- Outer skin of the compartment behind a pallet truck's hood, y 112 to 204 from the steering axis; heights are from the floor.
- It continues the hood's outline: x ±399.5 at z 200, leaning in 1.4° to a rounded rim at z 749, then ±196 at 764 and a flat roof at 789 within ±166.
- A wall plate closes its rear; a mast foot 240 wide stands on the roof.
- Recessed button panels, 56 x 262, on both sides at y 154, z 566.
- A sounder behind each side at y 154, z 374, with M4 screws 72 apart, one above the other; it must be heard.
- M10 lifting eyes at x ±277, y 160, square to the sloping roof; pads beneath take the pull.
- Mast leads rise at (62, 146) in a grommet for a 32 hole. A hand must reach plugs around (-30, 156).
- Seen and touched daily, indoors. Quantity: 300 a year.

One strip of 3.04 mm S235 makes both sides and the roof, so no seam shows. All openings are laser-cut in the flat, and six bends then give the outline. The tightest inside radius is 4 mm, more than the sheet's thickness. The rim bends are R13 outside, to carry on the hood's rounded edge.

Each side has a 56 x 262 window with R3 corners for its button panel. Six slots, 36 x 3.5, let the sounder be heard and keep fingers out. The eyes' screws pass through 11 mm holes, since the pads take their load.

The roof has a 32 mm lead hole and, beside it, a hand hole of 130 x 68 with R15 corners. Both lie under the mast's foot, which hides them. The strip is about 1.9 m long when flat, too long to tumble, so its cut edges are broken 0.3 mm by brushing.

CAD program (CadQuery, mm):

```python
"""Shroud."""

import cadquery as cq
from math import atan2, cos, degrees, pi, radians, sin, tan

T3 = 3.04
SIDES = (1, -1)  # right, left
BACK = (0, 1, 0)
PASS = {3: 3.4, 4: 4.5, 5: 5.5, 6: 6.6, 8: 9, 10: 11}  # clearance holes
EDGE_BREAK = 0.3  # brushed on the cut edges of pieces too long to tumble
REAR = 204
HOOD_Z = 200
HOOD_REAR = 112
HOOD_EDGE = 13
SIDE_LEAN = 1.4
SHROUD_HALF, SHROUD_RIM, SHROUD_TOP, SHROUD_CREST, SHROUD_FOOT, SHROUD_WING, SHROUD_BEND = 399.5, 749, 789, 166, 196, 764, 4
PANEL_Y = 154
PANEL_W = 56
PANEL_Z = 566
PANEL_H = 262
SOUNDER_Z, SOUNDER_SCREWS = 374, 72
EYE_X = 277
EYE_Y = 160
WAY_D = 32


def tand(angle):
    return tan(radians(angle))


def polar(radius, angle, centre=(0, 0)):
    return (centre[0] + radius * cos(radians(angle)), centre[1] + radius * sin(radians(angle)))


def mirrored(half):
    """A symmetric outline from one half."""
    return [*half, *[(-p[0], *p[1:]) for p in reversed(half)]]


def outline(points):
    """A polygon; a third number rounds that corner."""
    corners = [p[:2] for p in points]
    sketch = cq.Sketch().polygon([*corners, corners[0]])
    for p in points:
        if len(p) > 2:
            corner = cq.selectors.NearestToPointSelector((p[0], p[1], 0))
            sketch = sketch.vertices(corner).fillet(p[2]).reset()
    return sketch


def inset(path, by):
    """The path moved to its right hand, with its corner radii."""
    ways = [atan2(b[1] - a[1], b[0] - a[0]) for a, b in zip(path, path[1:])]
    moved = []
    for p, before, after in zip(path, ways[:1] + ways, ways + ways[-1:]):
        turn = (after - before + pi) % (2 * pi) - pi
        corner = polar(by / cos(turn / 2), degrees(before + turn / 2) - 90, p)
        moved.append((*corner, p[2] + (by if turn > 0 else -by)) if len(p) > 2 else corner)
    return moved


def strip(path, thickness):
    """The section of a bent sheet that lies to the right of the path."""
    return outline(path + inset(path, thickness)[::-1])


def rounded_rect(width, height, radius):
    return cq.Sketch().rect(width, height).vertices().fillet(radius).reset()


def is_cut_edge(edge):
    """The rims of the sheet's outline and cut-outs, on both of its sides, but for round holes."""
    bend_line = abs(edge.Length() - (REAR - HOOD_REAR)) < 0.01 and edge.Center().z > HOOD_Z + T3
    return not edge.IsClosed() and abs(edge.Length() - T3) > 0.01 and not bend_line


def side_x(z):
    return SHROUD_HALF - (z - HOOD_Z) * tand(SIDE_LEAN)


def side_face(s, y, z):
    """The face of the right or left side at a point, looking outward."""
    return cq.Plane((s * side_x(z), y, z), (0, s, 0), (s, 0, tand(SIDE_LEAN)))


SHROUD = mirrored([(-SHROUD_HALF, HOOD_Z), (-side_x(SHROUD_RIM), SHROUD_RIM, HOOD_EDGE),
                   (-SHROUD_FOOT, SHROUD_WING, SHROUD_BEND), (-SHROUD_CREST, SHROUD_TOP, SHROUD_BEND + T3)])
WING_SLOPE = (SHROUD_WING - SHROUD_RIM) / (side_x(SHROUD_RIM) - SHROUD_FOOT)
EYE_FACES = [cq.Plane((s * EYE_X, EYE_Y, SHROUD_WING - (EYE_X - SHROUD_FOOT) * WING_SLOPE), BACK, (s * WING_SLOPE, 0, 1)) for s in SIDES]
PANEL_FACES = [side_face(s, PANEL_Y, PANEL_Z) for s in SIDES]
SOUNDER_FACES = [side_face(s, PANEL_Y, SOUNDER_Z) for s in SIDES]
SOUNDER_SPOTS = [(0, s * SOUNDER_SCREWS / 2) for s in SIDES]
SHROUD_WAY = (62, 146)
HAND_HOLE, HAND_HOLE_AT = (130, 68), (-30, 156)  # under the mast's foot, to reach its leads and the aerial's plug

shroud = cq.Workplane("XZ", origin=(0, REAR, 0)).placeSketch(strip(SHROUD, T3)).extrude(REAR - HOOD_REAR)

for panel, sounder, eye in zip(PANEL_FACES, SOUNDER_FACES, EYE_FACES):
    shroud = (
        shroud
        .cut(cq.Workplane(panel).placeSketch(rounded_rect(PANEL_W, PANEL_H, 3)).extrude(-T3))
        .cut(cq.Workplane(sounder).rarray(1, 7, 1, 6).slot2D(36, 3.5).extrude(-T3))
        .cut(cq.Workplane(sounder).pushPoints(SOUNDER_SPOTS).circle(PASS[4] / 2).extrude(-T3))
        .cut(cq.Workplane(eye).circle(PASS[10] / 2).extrude(-T3))
    )

shroud = (
    shroud
    .cut(cq.Workplane("XY", origin=(*SHROUD_WAY, SHROUD_TOP)).circle(WAY_D / 2).extrude(-T3))
    .cut(cq.Workplane("XY", origin=(*HAND_HOLE_AT, SHROUD_TOP)).placeSketch(rounded_rect(*HAND_HOLE, 15)).extrude(-T3))
)

result = shroud.edges().filter(is_cut_edge).chamfer(EDGE_BREAK)
```
